Each folding joint of a multi-tool handle turns on a headed barrel, closed by a screw from the far side. There are four joints in a tool, so 800,000 barrels a year.

Measure from the outer face of the handle under the barrel's head.
- The stack is 18.2 mm thick, and the screw must be able to tighten it.
- Turning parts and liner walls have 6 mm reamed bores.
- Side plates, spacers and washers have 6.0 mm holes with two flats 5.3 mm apart. They must not turn on the barrel, nor the barrel in them.
- The screw is M3 and reaches 5.5 mm in from the far face.
- The head may stand 3 mm proud.

Worst load: the plier tang, 6.2 mm wide at mid-stack, pulls with 2,640 N along the handle, parallel to the flats. The liner walls that hold the barrel are 11.8 mm apart. Sweat and rain reach it.

The load bends the barrel between the walls. The moment is 1,320 N x 4.95 mm = 6.5 N m, which gives about 350 MPa at 5.9 mm diameter, allowing for the threaded hole. Soft stainless would be at its limit, so the barrel is 420, hardened and tempered to a tough 34 HRC.

- **Fit:** 5.9 mm in 6 mm bores, with two flats 5.2 mm apart that key it in plates, spacers and washers.
- **Length:** 17.2 mm under the head, 1 mm short of the stack. The screw's head then bears on the plate and sets the drag, instead of bottoming on the barrel.
- **Thread:** M3, 6 mm deep in a 7.5 mm drilled hole. The screw uses 4.5 mm of it.
- **Head:** 8.5 mm across and 1.8 mm high, domed, with a thin rim that won't catch in a pocket.

At this volume head and flats are cold formed in one run; drilling and tapping come before hardening.

CAD program (FreeCAD, mm):

```python
"""Pivot barrel, head up: the handle's outer face under the head is z = 0, and the shank runs into the stack toward -z."""

import FreeCAD as App
import Part
from FreeCAD import Vector

PLATE_T, LINER_T, WASHER_T = 2, 1.2, 0.5
OUTER_T, INNER_T = 2, 2.5  # long tools beside the liner, short tools in the middle
BOW_H = 0.8
GAP = 2 * OUTER_T + 2 * INNER_T + 4 * WASHER_T + BOW_H  # between the liner's walls
STACK = GAP + 2 * LINER_T + 2 * PLATE_T
BARREL_D = 5.9
BARREL_FLATS = 5.2
BARREL_L = STACK - 1  # short of the stack and of the thread's run-out, so that the screw sets the drag
THREAD = 3
PITCH = 0.5
TAP_DEPTH = 6
TAP_DRILL_DEPTH = 7.5
HEAD_D, HEAD_TOP_D, HEAD_H, HEAD_RIM = 8.5, 5.2, 1.8, 0.6

rim = Part.makeCylinder(HEAD_D / 2, HEAD_RIM)
crown = Part.makeCone(HEAD_D / 2, HEAD_TOP_D / 2, HEAD_H - HEAD_RIM, Vector(0, 0, HEAD_RIM))
top_edges = [e for e in crown.Edges if e.CenterOfMass.z > HEAD_H - 0.01]
head = rim.fuse(crown.makeFillet(1, top_edges))

# Its flats key it in the plates, spacers and washers
bottom = Vector(0, 0, -BARREL_L)
shank = Part.makeCylinder(BARREL_D / 2, BARREL_L, bottom)
flats = Part.makeBox(
    2 * BARREL_D, BARREL_FLATS, 3 * BARREL_L,
    Vector(-BARREL_D, -BARREL_FLATS / 2, -1.5 * BARREL_L),
)
barrel = shank.common(flats).fuse(head)
barrel = barrel.cut(Part.makeCylinder(THREAD / 2, TAP_DEPTH, bottom))
barrel = barrel.cut(Part.makeCylinder((THREAD - PITCH) / 2, TAP_DRILL_DEPTH, bottom))

result = barrel.removeSplitter()
Part.show(result)
```
